An encoder body rides on its own bearings on a motor's shaft, and this link must keep it from turning yet let it follow the shaft's small wobble and axial movement. It is held to the motor by two M3 screws at ±24.25 mm on the x axis, with 5.6 mm heads, and to the front face of the 42 mm encoder body by two M2.5 screws at ±17.5 mm on the y axis, the motor's seats lying in front of the link and the body's behind it. The body has a 24 mm nose that passes through the middle, a 56 mm bore surrounds everything, the only torque is the drag of two small bearings, and 20,000 are wanted each year at up to 115 °C.

A flat ring is stiff against turning in its own plane and soft out of it, which is what the encoder needs. I stamp it from 0.3 mm hard 301 stainless strip, flat and without bends.

The ring runs from 21.5 to 24.5 mm radius, just outside the body's 21 mm, so it can flex without touching it. Ears at ±24.25 mm take the M3 screws, whose heads clear the body by 0.45 mm. Two tabs reach inward to the M2.5 screws and stop at 14.5 mm, clear of the nose.

Fixed and moving screws alternate every 90°, so each quarter of the ring, about 36 mm long, works as a leaf. The corners where the tabs meet the ring, and where the ears leave its outer edge, have 1 mm radii, since that is where repeated bending would start a crack.

The part in build123d (millimetres):

```python
"""Torque spring."""

from math import cos, radians, sin
from build123d import *

STAY_CIRCLE, STAY_THICK, STAY_IN, STAY_OUT = 48.5, 0.3, 21.5, 24.5  # the torque spring
ENCODER_CIRCLE = 35


def polar(radius, angle):
    return (radius * cos(radians(angle)), radius * sin(radians(angle)))


def ring_of(radius, count, first=0):
    return [polar(radius, first + k * 360 / count) for k in range(count)]


def annulus(inner, outer, z=0):
    with BuildSketch(Plane.XY.offset(z)) as ring:
        Circle(outer / 2)
        Circle(inner / 2, mode=Mode.SUBTRACT)
    return ring.sketch


STAY_SCREWS = ring_of(STAY_CIRCLE / 2, 2)
ENCODER_HOLES, STAY_HOLE, ENCODER_HOLE = ring_of(ENCODER_CIRCLE / 2, 4), 3.2, 2.7

with BuildPart() as spring:
    with BuildSketch() as outline:
        add(annulus(2 * STAY_IN, 2 * STAY_OUT))
        with Locations(*STAY_SCREWS):
            Circle(2.9)
        with PolarLocations(ENCODER_CIRCLE / 2, 2, 90):
            Circle(3)
            Rectangle(5.5, 6, align=(Align.MIN, Align.CENTER))
        fillet([v for v in outline.vertices() if 2 < min(abs(v.X), abs(v.Y)) and max(abs(v.X), abs(v.Y)) > 20], 1)
        with Locations(*STAY_SCREWS):
            Circle(STAY_HOLE / 2, mode=Mode.SUBTRACT)
        with Locations(*ENCODER_HOLES[1::2]):
            Circle(ENCODER_HOLE / 2, mode=Mode.SUBTRACT)
    extrude(amount=STAY_THICK)

result = spring.part
```
